This sleeve guides the tendons along the first bone of the little finger in a powered glove. Datum: the knuckle's axis, with distances toward the fingertip.

It is sewn onto a soft stall of 20 mm diameter. The middle joint is at 39 mm. The fingers part at 16.5 mm, so nothing can pass round the finger before that. On the back lie two tubes, 2.5 mm across and 32 mm long, from 2 to 34 mm; their axes are 3 mm to each side and 11.25 mm from the finger's axis. At the palm a 2 mm guide tube holds the closing tendon, 11.6 mm from the axis.

That tendon pulls 53 N and may turn by 85 degrees across the sleeve. The knuckle bends by 80 degrees, the middle joint by 90; the next sleeve starts 7 mm beyond it at the palm. We need ten a year.

At a full bend the tendon drags the guide away from the bone with 2 x 53 x sin 42.5° = 72 N. Leather of 1 mm takes that and stays soft against the hand. It is cut flat and wrapped round a mandrel with three ribs, which form the channels.

The sleeve closes round the finger from 19.5 mm, 3 mm clear of the crotch. At the palm it ends at 25.3 mm. The palm side shortens by 2 x 10 x tan 45° = 20 mm when the middle joint folds, and 13.7 + 7 mm are left free for it. The band between is 5.8 mm wide, so its two sides carry 72 / 11.6 = 6 MPa.

On the back a tongue, just as wide as the two channels, runs to 2.5 mm behind the knuckle. The strip is unbroken under the guide. It laps on itself by 32 degrees on the thumb's side of the back, where there is far more length to stitch than at the palm.

CAD program (build123d, mm):

```python
"""Little first sleeve."""

import math
from collections import namedtuple
from build123d import *

BLACK_T = 1
LINER_D = 2.5
RIVET_D = 2
RIVET_RIM = (3.2, 0.6)
Size = namedtuple("Size", "r first tip crotch hood pip dip")
LARGE = Size(r=10.5, first=47, tip=28.5, crotch=22.5, hood=26, pip=40, dip=16)
SMALL = Size(r=10, first=39, tip=28, crotch=16.5, hood=19.5, pip=26, dip=12)
Finger = namedtuple("Finger", "size second knuckle spread roll mcp")
FINGERS = {
    "index": Finger(LARGE, 22, (8, -37, -7), 7, -5.5, 13),
    "middle": Finger(LARGE, 29, (13, -15, -1), 12, -6.5, 27),
    "ring": Finger(LARGE, 26, (10, 7.5, -2), 15, -8.5, 27.5),
    "little": Finger(SMALL, 20, (8, 29, -4.5), 30, -13, 27),
}
SLEEVE_GAP = 1
TIP_SLEEVE_L = 12
TONGUE_L = 2.5
SLEEVE_LAP = 32
SLEEVE_SHOULDER, SLEEVE_BELLY = 0.6, -0.65  # heights, in finger radii, between which a sleeve's ends slant
HOOD_ANGLES = (31, 102)  # from the back of the finger: the first sleeve's tongue, and where it is widest
PIP_RELIEF, DIP_RELIEF = (3.7, 7), (4.5, 7.5)  # cut-backs at the palm side, before and after the joint
LAP_GAP = 0.2
Strip = namedtuple("Strip", "run thick start heading")


def advance(pose, step, thick, share=1.0):
    """The pose (y, z, heading) after that share of one straight or bend."""
    y, z, heading = pose
    if not isinstance(step, tuple):
        return y + step * share * math.cos(math.radians(heading)), z + step * share * math.sin(math.radians(heading)), heading
    turn = step[0] * share
    chord = 2 * (step[1] + thick / 2) * math.sin(math.radians(abs(turn)) / 2)
    return y + chord * math.cos(math.radians(heading + turn / 2)), z + chord * math.sin(math.radians(heading + turn / 2)), heading + turn


def beside(pose, left):
    y, z, heading = pose
    return y - left * math.sin(math.radians(heading)), z + left * math.cos(math.radians(heading))


def strip_section(strip, x=0):
    """The section of a rolled strip, across x."""
    with BuildSketch(Plane.YZ.offset(x)) as section:
        with BuildLine():
            pose, faces = (*strip.start, strip.heading), (-strip.thick / 2, strip.thick / 2)
            Line(*[beside(pose, face) for face in faces])
            for step in strip.run:
                middle, end = advance(pose, step, strip.thick, 0.5), advance(pose, step, strip.thick)
                for face in faces:
                    if isinstance(step, tuple):
                        ThreePointArc(beside(pose, face), beside(middle, face), beside(end, face))
                    else:
                        Line(beside(pose, face), beside(end, face))
                pose = end
            Line(*[beside(pose, face) for face in faces])
        make_face()
    return section.sketch


def rolled(strip, x0, x1):
    with BuildPart() as band:
        extrude(strip_section(strip, x0), amount=x1 - x0, dir=(1, 0, 0))
    return band.part


def oval_point(r, centres, normal):
    cos, sin = math.cos(math.radians(normal)), math.sin(math.radians(normal))
    if abs(sin) * centres[0] <= abs(cos) * centres[1]:
        return math.copysign(centres[0], cos) + r * cos, r * sin
    big = r + math.hypot(*centres)
    return big * cos, big * sin - math.copysign(centres[1], sin)


def at(place, *point):
    return (place * Pos(*point)).position


def channel_angles(r, lift=0, d=LINER_D, up=LINER_D / 2):
    """A channel over a tube whose axis is so far up: half its turn, and half its width seen from the finger's axis. lift: its foot lies so far off the finger."""
    liner, foot, apart = r + up, r + lift + 2 * BLACK_T, d / 2 + 2 * BLACK_T
    width = math.degrees(math.acos((liner**2 + foot**2 - apart**2) / (2 * liner * foot)))
    return 180 - math.degrees(math.acos((liner**2 + apart**2 - foot**2) / (2 * liner * apart))), width


def sleeve_strip(r):
    """Once round the finger, unbroken under the flexor and over two channels on its back; it laps on itself at the thumb's side, where it is longest."""
    lift = BLACK_T + LAP_GAP / 2
    (turn, width), (last_turn, last_width), (palm_turn, palm_width) = channel_angles(r), channel_angles(r, lift), channel_angles(r, 0, RIVET_D, RIVET_RIM[0] / 2)
    foot, palm_foot, first = (width - turn, BLACK_T), (palm_width - palm_turn, BLACK_T), 2 * width + 2
    run = [(180 - palm_width - first, r), palm_foot, (2 * palm_turn, RIVET_D / 2), palm_foot, (180 - palm_width - 2 * width, r), foot, (2 * turn, LINER_D / 2),
           (2 * (width - turn), BLACK_T), (turn + last_turn, LINER_D / 2), (last_width - last_turn, BLACK_T), (first + SLEEVE_LAP - width - last_width, r + lift)]
    return Strip(run, BLACK_T, oval_point(r + BLACK_T / 2, (0, 0), 90 + first), 180 + first)


def hood_edge(size, angle):
    """Where the first sleeve begins, at an angle from the back of the finger: a tongue that widens until it closes round."""
    share = (abs((angle + 180) % 360 - 180) - HOOD_ANGLES[0]) / (HOOD_ANGLES[1] - HOOD_ANGLES[0])
    return (size.hood + TONGUE_L) * min(max(share, 0), 1) - TONGUE_L


def hood_cutter(size):
    half = [HOOD_ANGLES[0] + (HOOD_ANGLES[1] - HOOD_ANGLES[0]) * k / 4 for k in range(5)] + [130, 163]
    frames = [(Rot(-angle, 0, 0), hood_edge(size, angle)) for angle in [*half, *[360 - a for a in half[::-1]]]]
    return Solid.make_loft([Wire.make_polygon([at(turn, x, 0, z) for x, z in ((-size.r, size.r / 2), (edge, size.r / 2), (edge, 2 * size.r), (-size.r, 2 * size.r))])
                            for turn, edge in frames], ruled=True)


def sleeve(strip, r, back, palm, cutter=None):
    """back, palm: where it begins and ends on those sides; it is shorter at the palm, so that the joints can fold."""
    begin = back[0] if cutter else palm[0]
    with BuildPart() as part:
        add(rolled(strip, back[0] - 1, back[1] + 1))
        with BuildSketch(Plane.XZ):
            Polygon((back[0], 2 * r), (back[0], SLEEVE_SHOULDER * r), (begin, SLEEVE_BELLY * r), (begin, -2 * r),
                    (palm[1], -2 * r), (palm[1], SLEEVE_BELLY * r), (back[1], SLEEVE_SHOULDER * r), (back[1], 2 * r), align=None)
        extrude(amount=2 * r, both=True, mode=Mode.INTERSECT)
        if cutter:
            add(cutter, mode=Mode.SUBTRACT)
    return part.part


def sleeve_spans(finger):
    """For the three sleeves: (begin, end) on the back, and (begin, end) at the palm."""
    size, tip_end = finger.size, SLEEVE_GAP + TIP_SLEEVE_L
    return (((-TONGUE_L, size.first - SLEEVE_GAP), (size.hood, size.first - size.r - PIP_RELIEF[0])),
            ((SLEEVE_GAP, finger.second - SLEEVE_GAP), (PIP_RELIEF[1], finger.second - DIP_RELIEF[0])),
            ((SLEEVE_GAP, tip_end), (DIP_RELIEF[1], tip_end)))


name = "little"
k = 0

size = FINGERS[name].size

result = sleeve(sleeve_strip(size.r), size.r, *sleeve_spans(FINGERS[name])[k], None if k else hood_cutter(size))
```
